Four grease ports on each robot arm need a closure that a fitter can take out again and again.

- Port: tapped M10 × 1 in cast iron or aluminium, with a flat face round it. The thinnest wall is 7.5 mm, with a reducer's face 1.5 mm behind it.
- A copper sealing ring, 10.2 × 13.9 × 1 mm, lies on that face.
- At the tightest port the face lies 5 mm deep in a round opening of 15 mm, and nothing should stand out of it.
- Grease at little pressure; carton dust and oil mist outside.
- 1,200 a year.

A 15 mm opening leaves no room for a spanner round a hexagon head, so the drive has to be inside: a 5 mm hexagon socket, 5 mm deep.

The collar is 14 mm across and covers the sealing ring, yet still drops into the opening. It is 3 mm high. With the 1 mm ring under it, it ends 1 mm below the rim of the 5 mm recess.

The threaded shank is 8 mm long, of which the ring takes 1. The remaining 7 mm stay inside the 7.5 mm wall, clear of the reducer. The socket reaches only 2 mm below the collar's seat, so 6 mm of the shank stay solid and closed.

This is the DIN 908 form in M10 × 1, turned in steel and blackened. It is therefore bought from stock.

The model, in build123d:

```python
"""Grease plug. DIN 908."""

import math
from build123d import *

LEAD = 0.5  # lead-in chamfer
DRILL_POINT = 140


def broken(points):
    """A polygon's corners; one given as (x, y, size) is chamfered."""
    out = []
    for before, p, after in zip([points[-1], *points], points, [*points[1:], points[0]]):
        if len(p) == 2:
            out.append(p)
        else:
            out += [tuple(p[i] + p[2] * (q[i] - p[i]) / math.dist(p[:2], q[:2]) for i in (0, 1)) for q in (before, after)]
    return out


def outline(plane, points):
    """A polygon on the plane; a corner given as (x, y, radius) is rounded."""
    clockwise = sum((b[0] - a[0]) * (b[1] + a[1]) for a, b in zip(points, [*points[1:], points[0]])) > 0
    with BuildSketch(plane) as sketch:
        Polygon(*[p[:2] for p in points[:: -1 if clockwise else 1]], align=None)
        for p in points:
            if len(p) == 3:
                fillet(sketch.vertices().sort_by_distance(p[:2])[0], p[2])
    return sketch.sketch


def half_section(points):
    """The half section (r, z) of a turned piece, with its chamfers."""
    return outline(Plane.XZ, broken(points))


def polar(radius, angle, centre=(0, 0)):
    return centre[0] + radius * math.cos(math.radians(angle)), centre[1] + radius * math.sin(math.radians(angle))


def ring(diameter, count, start=0, centre=(0, 0)):
    return [polar(diameter / 2, start + 360 * k / count, centre) for k in range(count)]


def cut(*groups):
    """Takes the holes out of the piece that is being built."""
    for h in groups:
        r, tip = h.d / 2, h.drill / 2
        mouth = [(0, 0), (r + h.lead, 0), (r, -h.lead)] if h.lead else [(0, 0), (r, 0)]
        if h.through or h.how in ("sunk", "bored"):
            floor = [(r, -h.depth), (0, -h.depth)]
        else:
            floor = [(r, -h.depth), *([(tip, -h.depth), (tip, -h.drill_depth)] if tip < r else []), (0, -h.drill_depth - tip / math.tan(math.radians(DRILL_POINT / 2)))]
        cutter = Solid.revolve(half_section(mouth + floor).face(), 360, Axis.Z)
        with Locations(*h.places()):
            add(cutter, mode=Mode.SUBTRACT)


def turned(points, *holes):
    """A piece revolved about Z from its half section, with its holes."""
    with BuildPart() as piece:
        revolve(half_section(points), axis=Axis.Z)
        cut(*holes)
    return piece.part


PLUG_THREAD = 10


def hexagon(flats, low, high, mode=Mode.ADD):
    add(Solid.extrude(Plane.XY.offset(low) * Face(Wire.make_polygon(ring(flats / math.cos(math.pi / 6), 6))), (0, 0, high - low)), mode=mode)


PLUG_L, PLUG_COLLAR = 8, (14, 3)

r, (collar, height) = PLUG_THREAD / 2, PLUG_COLLAR
with BuildPart() as plug:
    add(turned([(0, -PLUG_L), (r, -PLUG_L, 0.7), (r, 0), (collar / 2, 0), (collar / 2, height, LEAD), (0, height)]))
    hexagon(5, height - 5, height, Mode.SUBTRACT)

result = plug.part
```
